A box on a road robot's tail keeps rain and salt off a 2.2 kg computer and a 0.4 kg network switch. From its front wall's lower road-side corner (across, up, back), it stands on M6 screws at 52 and 362 across, 53 and 138 back, and ties to the frame with M5 screws at 171.5, 152 and 416.5, 256. The front wall holds the computer (M4, 244 x 120 about 272, 272), the switch (M4, 146 x 20 about 222, 62), a 36 mm cable port at 332, 112, an M4 catch at 47, 28, M6 bolts at 422, 610 and 405, 318, and M16 fittings at 47, 142 and 382, 607 up, plus 217, 567 and 163, 564. A separate louvred wall closes the road side, a door the back. A 448 wide roof goes on top, with 14 mm lead holes at 260 across, 108 back and 122 across, 24 back. 30 a year.

Salt spray finds every scratch in paint, so I use bare 304 stainless, 1.2 mm thick, laser cut and folded into one tray, 440 wide, 630 high and 188 deep. That tucks 4 mm inside the roof's edge on each side.

The front wall is the tray's floor, so every fitting is cut in one flat sheet before folding and their positions hold to each other. The corners are relieved for the brake, then welded shut and dressed.

The road side stays open here. Its wall arrives as a flat sheet with louvres already formed, which could not be pressed into a folded box; a narrow strip of the front wall is left for it to weld to.

Computer and switch go on M4 clinch nuts in 5.4 mm holes, hardened ones, since plain ones don't bite into stainless, so they come out through the door with no nuts to hold. The ties and floor screws have 6.6 mm holes, which leaves some play for lining up with the frame.

CAD program (build123d, mm):

```python
"""Upper box, drawn where it sits on the robot: x points ahead, y across from the road side, z up from the ground.
The front wall's lower road-side corner is at (-492, -272, 838)."""

import math
from collections import namedtuple
from functools import cache
from build123d import *

X = Vector(1, 0, 0)
Y = Vector(0, 1, 0)
Z = Vector(0, 0, 1)
CUT = Mode.SUBTRACT
CLEAR = {2: 2.4, 2.5: 2.9, 3: 3.4, 4: 4.5, 5: 5.5, 6: 6.6, 8: 9, 10: 11, 12: 13}
CLINCH_NUT = {4: (5.4, 7.9), 5: (6.4, 8.7)}
DECK_Z = 225
TUBE = 40
FRAME_X, FRAME_Y, FRAME_TOP = (-486, 446), (-120.5, 219.5), 1114
FRAME_MID = Vector(sum(FRAME_X) / 2, sum(FRAME_Y) / 2, 0)
POST_Y = (FRAME_Y[0] + TUBE / 2, FRAME_Y[1] - TUBE / 2)
RAIL_Z = (520, FRAME_TOP - TUBE / 2)
END_PANEL_HOLES = (-95, 95)
PANEL_SCREW_Z = (300, 990)
CABLE_HOLE = 40
END_PORTS = [(60, 700), (60, 950)]  # y, z
STAINLESS, BOX_X, BOX_NEAR = 1.2, -492, -272
Enclosure = namedtuple("Enclosure", "foot high wide deep lip vent vent_cut vent_x vent_z")
BOX_SPACER = 10
LOWER_BOX = Enclosure(DECK_Z, 603, 400, 196, 18, 150, 124, -584, 705)
UPPER_BOX = Enclosure(DECK_Z + LOWER_BOX.high + BOX_SPACER, 630, 440, 188, 9, 118, 92, -610, 1387)
BOX_BOLTS = [(x, y) for x in (-630, -545) for y in (-220, 90)]
BOX_TIES = [(POST_Y[0], PANEL_SCREW_Z[1]), (FRAME_MID.Y + END_PANEL_HOLES[1], RAIL_Z[1])]  # y, z, into the frame
GLANDS = [(-225, 1445), (-130, 1445), (-55, 1405), (110, 1445)]  # y, z
COMPUTER_AT, SWITCH_AT, CHARGER_AT = (0, 1110), (-50, 900), (0, 450)  # y, z
WALL_UNITS = {"Computer": (COMPUTER_AT, (220, 170, 60), (244, 120)), "Ethernet switch": (SWITCH_AT, (130, 70, 30), (146, 20)),
              "Charger": (CHARGER_AT, (160, 260, 80), (184, 200))}  # place, size, holes
WALL_SOCKET, WALL_BOLTS = (-109, 1402), [(150, 1448), (133, 1156)]  # y, z
ROOF_Z = UPPER_BOX.foot + UPPER_BOX.high
KNOB_AT, CATCH_AT, CATCH_SPAN = (-516, -150), (-225, 796), 70
SIGN_POLE_AT = (-708, -12)
ROOF_PORT = (-600, SIGN_POLE_AT[1])
ROOF_HOLE = 14


def outline(points, plane=Plane.XY):
    """A sketch through corners (x, y); a third number rounds a corner, or chamfers it if negative."""
    corners = []
    for before, here, after in zip(points[-1:] + points[:-1], points, points[1:] + points[:1]):
        p, size = Vector(here[:2]), here[2] if len(here) > 2 else 0
        u, v = (Vector(before[:2]) - p).normalized(), (Vector(after[:2]) - p).normalized()
        if size > 0:
            half = math.radians(u.get_angle(v)) / 2
            run = size / math.tan(half)
            corners.append([p + u * run, p + (u + v).normalized() * size * (1 / math.sin(half) - 1), p + v * run])
        else:
            corners.append([p - u * size, p - v * size] if size else [p])
    with BuildSketch(plane) as sketch:
        with BuildLine():
            for corner, following in zip(corners, corners[1:] + corners[:1]):
                if len(corner) > 1:
                    (ThreePointArc if len(corner) == 3 else Line)(*corner)
                if (following[0] - corner[-1]).length > 1e-6:
                    Line(corner[-1], following[0])
        make_face()
    return sketch.sketch


def prism(points, way, start, end, mode=Mode.ADD):
    """Extrudes corners along X (given as y, z), Y (x, z) or Z (x, y)."""
    plane = Plane.YZ.offset(start) if way == X else Plane.XZ.offset(-start) if way == Y else Plane.XY.offset(start)
    extrude(outline(points, plane), end - start, dir=way, mode=mode)


def block(xs, ys, zs, r=0, way=Z, mode=Mode.ADD):
    """A block between limits, or centred where one size is given; its edges along way are rounded."""
    spans = [s if isinstance(s, tuple) else (-s / 2, s / 2) for s in (xs, ys, zs)]
    along = spans.pop([X, Y, Z].index(way))
    (a, b), (c, d) = spans
    prism([(a, c, r), (b, c, r), (b, d, r), (a, d, r)], way, *along, mode)


def facing(points, way):
    return [Plane(Vector(p), z_dir=way).location for p in points]


@cache
def stepped(*corners):
    """The body of a hole with a countersink or a step."""
    return Solid.revolve(Face(Wire.make_polygon([(r, 0, z) for r, z in corners])), 360, Axis.Z).rotate(Axis.Z, 37)


def holes(places, d, depth, sink=0):
    """Holes into the faces that the places stand on, countersunk to the diameter sink."""
    with Locations(*places):
        if sink:
            add(stepped((0, 0), (sink / 2, 0), (d / 2, (d - sink) / 2), (d / 2, -depth), (0, -depth)), mode=CUT)
        else:
            Cylinder(d / 2, depth, align=(Align.CENTER, Align.CENTER, Align.MAX), mode=CUT)


def grid(size, z=0, at=(0, 0)):
    return [Vector(at[0] + i * size[0] / 2, at[1] + j * size[1] / 2, z) for i in (-1, 1) for j in (-1, 1)]


def flange(middle, out, up, length, height, t, ears=0):
    """A square bend of inside radius t that starts at middle, on the sheet's outer face; ears widen its wall."""
    plane = Plane(middle, out, out.cross(up))
    bend = [(0, 0), (2 * t, 0, 2 * t), (2 * t, height), (t, height), (t, t, t), (0, t)]
    extrude(outline(bend, plane), length / 2, both=True)
    if ears:
        extrude(outline([(t, 3 * t), (2 * t, 3 * t), (2 * t, height), (t, height)], plane), length / 2 + ears, both=True)


def pan(plane, w, h, depth, t, open_side=None):
    """A tray whose outer floor lies on the plane, with relieved corners, which are welded shut and dressed after folding"""
    a, b = w / 2 - 2 * t, h / 2 - 2 * t
    extrude(outline([(-a, -b), (a, -b), (a, b), (-a, b)], plane), t, dir=plane.z_dir)
    for out, far, half in ((plane.x_dir, a, b), (-plane.x_dir, a, b), (plane.y_dir, b, a), (-plane.y_dir, b, a)):
        if open_side is None or out != open_side:
            flange(plane.origin + out * far, out, plane.z_dir, 2 * half, depth, t, t - 0.2)


def on_box_wall(y, z, inside=False):
    return Plane((BOX_X - STAINLESS * inside, y, z), Y, -X if inside else X).location


def unit_screws(name, inside):
    at, _, pattern = WALL_UNITS[name]
    return [on_box_wall(p.X, p.Y, inside) for p in grid(pattern, 0, at)]


def box_shell(box, units, open_side=None):
    t = STAINLESS
    pan(Plane((BOX_X, BOX_NEAR + box.wide / 2, box.foot + box.high / 2), Y, -X), box.wide, box.high, box.deep, t, open_side)
    holes(facing([(*p, box.foot) for p in BOX_BOLTS], -Z), CLEAR[6], t)
    holes([place for name in units for place in unit_screws(name, False)], CLINCH_NUT[4][0], t)
    holes([on_box_wall(y, z) for y, z in END_PORTS if 0 < z - box.foot < box.high], CABLE_HOLE - 4, t)


near, t = BOX_NEAR, STAINLESS
with BuildPart() as box:
    box_shell(UPPER_BOX, ["Computer", "Ethernet switch"], open_side=-Y)
    block((BOX_X - t, BOX_X), (near + t, near + 2 * t), (UPPER_BOX.foot + 3 * t, ROOF_Z - 3 * t))
    holes([on_box_wall(*p) for p in GLANDS + [WALL_SOCKET]], 16.3, t)
    holes([on_box_wall(*p) for p in BOX_TIES + WALL_BOLTS], CLEAR[6], t)
    holes(facing([(*p, ROOF_Z) for p in (ROOF_PORT, KNOB_AT)], Z), ROOF_HOLE, t)
    holes([on_box_wall(CATCH_AT[0], CATCH_AT[1] + CATCH_SPAN)], CLEAR[4], t)

result = box.part
```
